Close the underside of a robot's cast base, which stands flat on the floor, and let condensed water out.

The datum is the waist axis and the floor plane:
- The opening is 298 mm across. Round it runs a rebate 338 mm across and 6 mm deep.
- A gasket in the rebate is 0.8 mm thick when squeezed.
- Twelve M5 threads lie on a 318 mm circle, the first at 15 degrees.
- A drain groove under the foot leads from the rebate to the front edge, at 180 degrees.
- Nothing may stand below the floor plane, screw heads included.

The plate carries no load. Dust must stay out; the booth is damp at times. 400 a year are needed.

Depth decides this plate. The rebate gives 6 mm, the gasket takes 0.8, and a low button head on M5 takes 2.75. With 2 mm sheet the stack is 5.55 mm and stays off the floor; with 3 mm it would stand out by 0.55 mm.

So it is a flat disc of 2 mm DC01 steel, laser-cut and painted, 336 mm across to drop into the rebate with 1 mm all round. Twelve 5.5 mm holes match the threads. They are 82 mm apart, so that the thin sheet presses the gasket between screws too.

A 4 mm weep hole lies 139 mm from the axis at 180 degrees. That is 10 mm inside the opening's edge, clear of the gasket, and in line with the drain groove.

CAD program (build123d, mm):

```python
"""Bottom plate.

The origin is on the waist axis, in the face toward the gasket, 5.2 mm above the floor; z points down and x to the base's rear.
"""

import math
from dataclasses import dataclass, replace
from build123d import *

WAYS = {"+X": (1, 0, 0), "-X": (-1, 0, 0), "+Y": (0, 1, 0), "-Y": (0, -1, 0), "+Z": (0, 0, 1), "-Z": (0, 0, -1)}
MIDDLE = ((0, 0),)
PITCH = {3: 0.5, 4: 0.7, 5: 0.8, 6: 1, 8: 1.25, 10: 1.5, 12: 1.75, 16: 1.5, 20: 2.5}  # M16 is the fine thread of sockets and unions
CLEARANCE = {3: 3.4, 4: 4.5, 5: 5.5, 6: 6.6, 8: 9, 10: 11, 12: 13.5}
COUNTERBORE = {3: 6.5, 4: 8, 5: 10, 6: 11, 8: 15, 10: 18, 12: 20}
DRILL_POINT = 140
STOCK = 3  # left on cast faces for machining
CORD = 2  # of all O-rings


def at(x=0, y=0, z=0, up="+Z", across=None):
    """A place whose own z points along up."""
    return Plane((x, y, z), WAYS[across or ("+Y" if up[1] == "X" else "+X")], WAYS[up]).location


def polar(radius, angle, centre=(0, 0)):
    return centre[0] + radius * math.cos(math.radians(angle)), centre[1] + radius * math.sin(math.radians(angle))


def ring(diameter, count, first=0):
    return tuple(polar(diameter / 2, first + 360 * k / count) for k in range(count))


@dataclass(frozen=True)
class Holes:
    """Drilled, tapped or reamed holes under place; sink is a counterbore (diameter, height) above it."""
    place: Location
    spots: tuple
    d: float
    depth: float
    kind: str = "drilled"
    sink: tuple = ()

    @property
    def drill(self):
        """Diameter and full depth of the drill."""
        if self.kind == "tapped":
            return self.d - PITCH[self.d], self.depth + 2 * PITCH[self.d]
        return (round(self.d) - (0.2 if self.d <= 13 else 0.25), self.depth + 1) if self.kind == "reamed" else (self.d, self.depth)


@dataclass(frozen=True)
class Seat:
    """A bore under place with a lead-in; cored is the hole that is there before it is cut."""
    place: Location
    d: float
    depth: float
    cored: float = 0
    lead: float = 0.5


@dataclass(frozen=True)
class Facing:
    """A machined face, open at both ends of its length; where its -x end is shut by a wall, corner is the radius there."""
    place: Location
    length: float
    width: float
    stock: float = STOCK
    corner: float = 0


@dataclass(frozen=True)
class Groove:
    """A groove under place that squeezes an O-ring of that bore by a fifth."""
    place: Location
    bore: float

    @property
    def sizes(self):
        """Inner and outer diameter, and depth."""
        return self.bore - 0.6, self.bore + 2 * CORD + 0.6, 0.8 * CORD


@dataclass(frozen=True)
class Channel:
    """A groove for an O-ring along the band round these circles."""
    place: Location
    circles: tuple
    width, depth = CORD + 0.6, 0.8 * CORD


@dataclass(frozen=True)
class Undercut:
    """A circlip's groove under place, in the wall of a bore."""
    place: Location
    bore: float
    d: float
    width: float


@dataclass(frozen=True)
class Bolts:
    """A bolted joint. The heads bear on place, sunk by sink; the thread begins grip under them."""
    place: Location
    spots: tuple
    size: int
    length: float
    grip: float
    sink: float = 0
    head: str = "ISO4762"
    through: float = 0  # the wall, where the thread goes right through it

    @property
    def clear(self):
        return Holes(self.place, self.spots, CLEARANCE[self.size], self.grip + 0.5, sink=(COUNTERBORE[self.size], self.sink) if self.sink else ())

    @property
    def threads(self):
        return Holes(self.place * Pos(Z=-self.grip), self.spots, self.size, (self.through or self.length - self.grip) + 2 * PITCH[self.size], "tapped")


def within(frame, *features):
    """Features of the product, as the piece that stands at frame has them."""
    return [replace(feature, place=frame.inverse() * feature.place) for feature in features]


WAIST_POSE = 76
BASE = Rot(Z=-WAIST_POSE)  # x to the base's rear
GASKET_GAP = 0.8
HATCH = 298
HATCH_PLATE = 336
HATCH_REBATE = 6
HATCH_PLACE = BASE * at(z=HATCH_REBATE - GASKET_GAP, up="-Z")
SHEET = 2
WEEP_HOLE = Holes(HATCH_PLACE * Pos(Z=SHEET), ((10 - HATCH / 2, 0),), 4, SHEET + 1)  # lets condensed water out, by a channel under the foot
HATCH_SCREWS = Bolts(HATCH_PLACE * Pos(Z=SHEET), ring(318, 12, 15), 5, 10, grip=SHEET + GASKET_GAP, head="ISO7380")


def tangents(circles):
    """The straight from each circle to the next."""
    lines = []
    for (x0, y0, r0), (x1, y1, r1) in zip(circles, circles[1:] + circles[:1]):
        out = math.degrees(math.atan2(y1 - y0, x1 - x0) - math.acos((r0 - r1) / math.hypot(x1 - x0, y1 - y0)))
        lines.append((polar(r0, out, (x0, y0)), polar(r1, out, (x1, y1))))
    return lines


def outline(circles, inset=0):
    """The face that a band round these circles closes."""
    circles = tuple((x, y, r - inset) for x, y, r in circles)
    with BuildSketch() as sketch:
        if len(circles) == 1:
            with Locations(circles[0][:2]):
                Circle(circles[0][2])
        else:
            lines = tangents(circles)
            with BuildLine():
                for (a, b), (c, _) in zip(lines, lines[1:] + lines[:1]):
                    straight = Line(a, b)
                    if math.dist(b, c) > 0.001:
                        TangentArc(b, c, tangent=straight % 1)
            make_face()
    face = sketch.face()
    return face if face.normal_at().Z > 0 else -face


def spun(section):
    """A body of revolution about z from points (diameter, z)."""
    with BuildPart() as body:
        with BuildSketch(Plane.XZ):
            Polygon(*[(d / 2, z) for d, z in section], align=None)
        revolve(axis=Axis.Z)
    return body.part


def hollow_of(feature):
    """The room that one machined feature leaves, about its own place."""
    if isinstance(feature, Holes):
        drill, deep = feature.drill
        top = [(0, feature.sink[1]), feature.sink, (feature.sink[0], 0)] if feature.sink else [(0, 0)]
        step = [(feature.d, -feature.depth), (drill, -feature.depth)] * (drill != feature.d)
        return spun([*top, (feature.d, 0), *step, (drill, -deep), (0, -deep - point_of(drill))])
    if isinstance(feature, Seat):
        mouth = [(feature.d + 2 * feature.lead, 0)] * bool(feature.lead)
        return spun([(0, 0), *mouth, (feature.d, -feature.lead), (feature.d, -feature.depth), (0, -feature.depth)])
    if isinstance(feature, Groove):
        inner, outer, deep = feature.sizes
        return spun([(inner, 0), (outer, 0), (outer, -deep), (inner, -deep)])
    if isinstance(feature, Undercut):
        return spun([(0, 0), (feature.d, 0), (feature.d, -feature.width), (0, -feature.width)])
    if isinstance(feature, Channel):
        return plate(outline(feature.circles, -feature.width / 2) - outline(feature.circles, feature.width / 2), -feature.depth)
    with BuildPart() as room:
        with BuildSketch() as plan:
            if isinstance(feature, Facing):
                Rectangle(feature.length, feature.width)
                if feature.corner:
                    fillet(plan.vertices().group_by(Axis.X)[0], feature.corner)
            elif 2 * feature.radius < feature.width:
                RectangleRounded(feature.length, feature.width, feature.radius)
            else:
                SlotOverall(feature.length, feature.width)
        extrude(amount=feature.stock + 1 if isinstance(feature, Facing) else -feature.depth)
    return room.part


def point_of(drill):
    """The length of a drill's point; drills over 25 cut a flat floor."""
    return 0 if drill > 25 else drill / 2 / math.tan(math.radians(DRILL_POINT / 2))


def machine(features):
    """Takes faces, seats, pockets and hole patterns from the piece that is being built."""
    for feature in features:
        room = hollow_of(feature)
        with Locations(feature.place), Locations(*getattr(feature, "spots", MIDDLE)):
            add(room, mode=Mode.SUBTRACT)


def plate(face, thick, cuts=()):
    with BuildPart() as piece:
        extrude(face, thick)
        machine(cuts)
    return piece.part


face = outline(((0, 0, HATCH_PLATE / 2),))
thick = SHEET
cuts = within(HATCH_PLACE, HATCH_SCREWS.clear, WEEP_HOLE)

with BuildPart() as piece:
    extrude(face, thick)
    machine(cuts)

result = piece.part
```
